The user of a home stepper sets the step height with a hand-turned screw at the front of the post. This part is what the hand holds; it must also end the screw's inward travel.

- Screw: M10 × 50 with a hexagon head, 16 mm across flats and 6.4 mm high. The two must never turn on each other.
- The screw runs in a round steel guide, 24 mm across, with a flat front face. Its tip may go no further than 42.5 mm past that face, or a damper in the machine is overextended.
- A hard hand brings 5 N m, which can press the stop on the guide with 1.9 kN.
- The stop shouldn't show from the front.
- The post behind leaves room for 70 mm across.
- Dry indoor use, in sight of the user; 50,000 a year.

I mould ABS over the screw's head. The hexagon keys the two together, and no joint has to be assembled.

The grip is 46 mm across and 18 mm high, with twelve flutes 5 mm wide and 0.8 mm deep for the fingers. It is cored from behind: a ring-shaped hollow, 15 mm deep, separates a 3.3 mm skirt from the hub, so there is no thick mass to sink. The front is dished and leaves about 1.2 mm over the head's middle.

The stop is a collar under the hub, hidden by the skirt. The screw measures 50 mm under its head, so the collar's face must lie 7.5 mm from the head's underside, towards the tip, to leave 42.5 mm. The collar is 16.5 mm across with a 3.25 mm wall. On the guide it bears on 135 mm², so 1.9 kN gives 14 MPa, which ABS stands. The screw's own load passes through the thread and not through the collar.

The part in FreeCAD (millimetres):

```python
"""Knob. The collar under its hub bottoms on the guide and ends the screw's inward travel, before a damper is overextended.

z = 0 is the back edge of the skirt, and z points forward, away from the post and the user. KNOB_Y is the place of that edge
from the middle of the guide, forward being minus, with the knob 0.5 mm short of its stop; the guide's front face then lies at z = -1.
"""

import math

import FreeCAD as App
import Part
from FreeCAD import Vector

GUIDE_L = 84
KNOB_D, KNOB_H, KNOB_Y, KNOB_FLUTES, KNOB_SEAT, KNOB_HUB, KNOB_DISH = 46, 18, -43, 12, 7, 3, (35, 0.7)
KNOB_SCREW = 50
KNOB_IN, KNOB_STOP_D = 0.5, 16.5  # the knob's travel inward, and the collar that ends it

Z = Vector(0, 0, 1)


def turned(*points):
    """A body of revolution about z from (r, z) corners; a third number rounds the corner."""
    corners = [Vector(p[0], 0, p[1]) for p in points]
    edges = []
    start = corners[0]
    for i in range(1, len(points)):
        corner = corners[i]
        if len(points[i]) == 3:
            radius = points[i][2]
            back = (corners[i - 1] - corner).normalize()
            onward = (corners[(i + 1) % len(corners)] - corner).normalize()
            half = back.getAngle(onward) / 2
            inward = (back + onward).normalize()
            first = corner + back * (radius / math.tan(half))
            middle = corner + inward * (radius / math.sin(half) - radius)
            last = corner + onward * (radius / math.tan(half))
            edges.append(Part.LineSegment(start, first).toShape())
            edges.append(Part.Arc(first, middle, last).toShape())
            start = last
        else:
            edges.append(Part.LineSegment(start, corner).toShape())
            start = corner
    edges.append(Part.LineSegment(start, corners[0]).toShape())
    return Part.Face(Part.Wire(edges)).revolve(Vector(0, 0, 0), Z, 360)


def hexagon(flats, height):
    r, corner = flats / 2, flats / 3**0.5
    points = [Vector(corner * math.cos(math.radians(60 * i)), corner * math.sin(math.radians(60 * i)), 0) for i in range(6)]
    body = Part.Face(Part.makePolygon([*points, points[0]])).extrude(Vector(0, 0, height))
    return body.common(
        turned((0, 0), (r - 0.1, 0), (corner + 0.1, 0.07 * flats), (corner + 0.1, height - 0.07 * flats), (r - 0.1, height), (0, height))
    )


def make_knob_screw():
    shank = turned((0, 0), (5, 0), (5, 0.6 - KNOB_SCREW), (4.4, -KNOB_SCREW), (0, -KNOB_SCREW))
    return hexagon(16, 6.4).fuse(shank)


def rectangle(x, y, z):
    return Part.makePolygon([
        Vector(-x / 2, -y / 2, z),
        Vector(x / 2, -y / 2, z),
        Vector(x / 2, y / 2, z),
        Vector(-x / 2, y / 2, z),
        Vector(-x / 2, -y / 2, z),
    ])


r, dish, face = KNOB_D / 2, KNOB_DISH[0] / 2, KNOB_H - KNOB_DISH[1]
collar, stop = KNOB_STOP_D / 2, KNOB_Y + KNOB_IN + GUIDE_L / 2
knob = turned((0, stop), (collar, stop), (collar + 0.1, KNOB_HUB, 1), (11.6, KNOB_HUB), (11.9, KNOB_H - 3, 1), (r - 3.6, KNOB_H - 3, 1.5), (r - 3.3, 0), (r, 0), (r - 0.3, KNOB_H, 4),
              (dish, KNOB_H), (dish - 2, face), (0, face))
# the seam of the skirt goes where a flute removes it
knob = knob.rotated(Vector(0, 0, 0), Z, 180 / KNOB_FLUTES)
knob = knob.cut(Part.makeSphere(13.5, Vector(0, 0, face + 10.8)))

# each flute widens by 1 degree a side towards the top
widening = 2 * KNOB_H * math.tan(math.radians(1))
flute = Part.makeLoft([rectangle(1.6, 5, 0), rectangle(1.6 + widening, 5 + widening, KNOB_H)], True, True)
flute = flute.translated(Vector(r, 0, 0))
flutes = [flute.rotated(Vector(0, 0, 0), Z, (180 + 360 * i) / KNOB_FLUTES) for i in range(KNOB_FLUTES)]
knob = knob.cut(flutes)
knob = knob.cut(make_knob_screw().translated(Vector(0, 0, KNOB_SEAT)))

result = knob
Part.show(result)
```
